Air in our robot vacuum has to get from the filter's outlet at the rear to the fan's eye, under a very low deck. Please design the duct.

Zero is the centre of the eye, on the flat top of the fan's cover; x right, y forward, z up. The eye is 30 mm across and draws air downward. A raised arc on the cover, inner radius 22.15 and 1 mm high, locates the duct's front end. The cover runs on flat under the whole path. At the rear the duct ends in an upright face at y -71.8, its opening 68 wide, from x -12 to 56. A foam seal 76 wide and 14.5 high, from z -3.25 to 11.25, is stuck round that opening; its web is 4 wide, which leaves 68 x 6.5 open. The robot's deck is at z 11.4. Suction reaches 1.7 kPa, and the joint to the cover must be airtight. 50,000 a year.

With only 11.4 mm under the deck, every wall costs air. I leave out the floor and let the fan's cover close the duct. What remains is an open tray in ABS, moulded without slides and welded to the cover by ultrasound for an airtight joint. A flat rim would give the weld nothing to melt first, so a pointed ridge runs along the rim's whole length, 0.4 mm high and 0.8 mm wide at its foot. It is drawn as moulded, below z 0; the weld melts it and brings the rim down to the cover. Until then the cover's arc, 1 mm high, still holds the front end by 0.6 mm.

Welded down, it is 11 mm high with a 2 mm roof, so 9 mm are left for the air. Over the eye the air enters through a ring of pi x 30 x 9 = 850 mm², more than the eye's own 707. But all of it comes from the rear, and just behind the eye the funnel is only about 46 mm wide: 46 x 9 is about 410 mm². The rear end, 68 x 9 just inside its flange, has about 600 mm², of which the seal leaves 68 x 6.5 = 440. So the narrowest section is about 0.6 of the eye's, and the air runs 1.7 times as fast there. The deck allows no more height, and a wider funnel behind the eye would gain only about 7%, since the seal's 440 would then be the narrowest. So I accept that; what it costs in flow is still to be measured with the fan.

In plan it is a funnel, from a round end of 20 mm inner radius to the wide mouth, with no sharp turn. The round end's outer radius is 22 mm, which drops into the cover's arc. The inside leans 3 degrees for the mould.

At the rear the walls are 2 mm thick and the seal's web is 4 wide, so at each side half of it would hang free. At the top the roof's underside is at z 9 and the web reaches down to 7.25, so 1.75 mm of it would hang in the mouth. The rear end therefore has a flange 2 mm thick that stands out 2 mm at each side, 76 mm over all, and reaches 1.75 mm down from the roof. That costs no air, since the seal covers this strip already.

Below the mouth the web runs from z -3.25 to 0.75, and the cover's edge, 2 mm thick, backs only half of it. I ask the cover's designer for a rear edge 76 mm wide that reaches down to z -3.25. Then only 0.75 mm of the web is left free there.

CAD program (CadQuery, mm):

```python
"""Intake duct. The origin is the robot's: the eye's centre on top of the fan's cover lies at (-22, 20, 57.6)."""

from math import acos, atan2, cos, degrees, dist, radians, sin, tan
import cadquery as cq

DRAFT = 0.6
SHUT_OFF = 3  # degrees at which the halves of a mould shut on each other
CORNER_R = 1
FAN_X = -22
FAN_Y = 20
VOLUTE_TOP = 55.6
DUCT_WALL = 2
DUCT_TOP = 68.6
DUCT_X = 34
DUCT_Y = -51.8
DUCT_R = 20
FLANGE_X = 38  # half the seal's width
FLANGE_T = 2
FLANGE_LIP = 1.75  # how far the seal's web reaches below the roof
WELD_RIDGE = 0.4


def polar(r, angle, centre=(0, 0)):
    return (centre[0] + r * cos(radians(angle)), centre[1] + r * sin(radians(angle)))


def block(x0, x1, y0, y1, start, end, lean=DRAFT):
    """A rectangle extruded from start to end, narrowing by its draft."""
    return (
        cq.Workplane("XY", origin=(0, 0, start))
        .moveTo((x0 + x1) / 2, (y0 + y1) / 2)
        .rect(x1 - x0, y1 - y0)
        .extrude(end - start, taper=lean)
    )


def way(a, b):
    """The direction in which a belt's straight run from circle a to circle b (x, y, r) faces."""
    return degrees(atan2(b[1] - a[1], b[0] - a[0]) - acos((a[2] - b[2]) / dist(a[:2], b[:2])))


FAN = (FAN_X, FAN_Y)
BEND = (DUCT_X - 6, DUCT_Y + 11)
LEFT = way((*FAN, DUCT_R), (-DUCT_X + 6, DUCT_Y + 11, 6)) + 360
RIGHT = way((*BEND, 6), (*FAN, DUCT_R))


def funnel(more, rear, start, end, lean=DRAFT):
    """The duct's plan, wider by more all round and ending at y = rear, extruded with draft."""
    left = polar(DUCT_R + more, LEFT, FAN)
    body = (
        cq.Workplane("XY", origin=(0, 0, start))
        .moveTo(left[0] + (left[1] - rear) * tan(radians(LEFT)), rear)
        .lineTo(DUCT_X + more, rear)
        .lineTo(DUCT_X + more, DUCT_Y + 11)
        .threePointArc(polar(6 + more, RIGHT / 2, BEND), polar(6 + more, RIGHT, BEND))
        .lineTo(*polar(DUCT_R + more, RIGHT, FAN))
        .threePointArc(polar(DUCT_R + more, (LEFT + RIGHT) / 2, FAN), left)
        .close()
        .extrude(end - start, taper=lean)
    )
    # The left rear corner, whose straight side runs into the funnel's slanting one
    return body.union(block(-DUCT_X - more, 0, rear, DUCT_Y + 20, start, end, lean))


def duct_room():
    """The room of the duct, rounded at its floor and in its upright corners."""
    room = funnel(0, DUCT_Y - 3, VOLUTE_TOP + DUCT_WALL, DUCT_TOP - DUCT_WALL, SHUT_OFF)
    room = (
        room.edges()
        .filter(lambda e: abs(e.tangentAt(0.5).z) > 0.9 and e.Center().y < DUCT_Y + 10.8)
        .fillet(1.1 * CORNER_R)
    )
    return room.faces(">Z").edges().fillet(CORNER_R)


def flange_lip():
    """What the room leaves standing under the roof at the rear, behind the seal's upper web."""
    return block(
        -FLANGE_X, FLANGE_X, DUCT_Y - 5, DUCT_Y + FLANGE_T, DUCT_TOP - DUCT_WALL - FLANGE_LIP, DUCT_TOP, -DRAFT
    )


def weld_ridge():
    """Energy director along the middle of the rim; the ultrasonic weld melts it into the joint"""
    rim = VOLUTE_TOP + DUCT_WALL
    tip = rim - WELD_RIDGE
    inside = 0.6 + WELD_RIDGE * tan(radians(40))
    return funnel(1.4, DUCT_Y, rim, tip, 40).cut(funnel(inside, DUCT_Y - 3, tip, rim, 40))


duct = funnel(DUCT_WALL, DUCT_Y, VOLUTE_TOP + DUCT_WALL, DUCT_TOP)
duct = duct.union(
    block(-FLANGE_X, FLANGE_X, DUCT_Y, DUCT_Y + FLANGE_T, VOLUTE_TOP + DUCT_WALL, DUCT_TOP)
)  # flange, which backs the seal
duct = duct.cut(duct_room().cut(flange_lip()))
duct = duct.union(weld_ridge())

result = duct
```
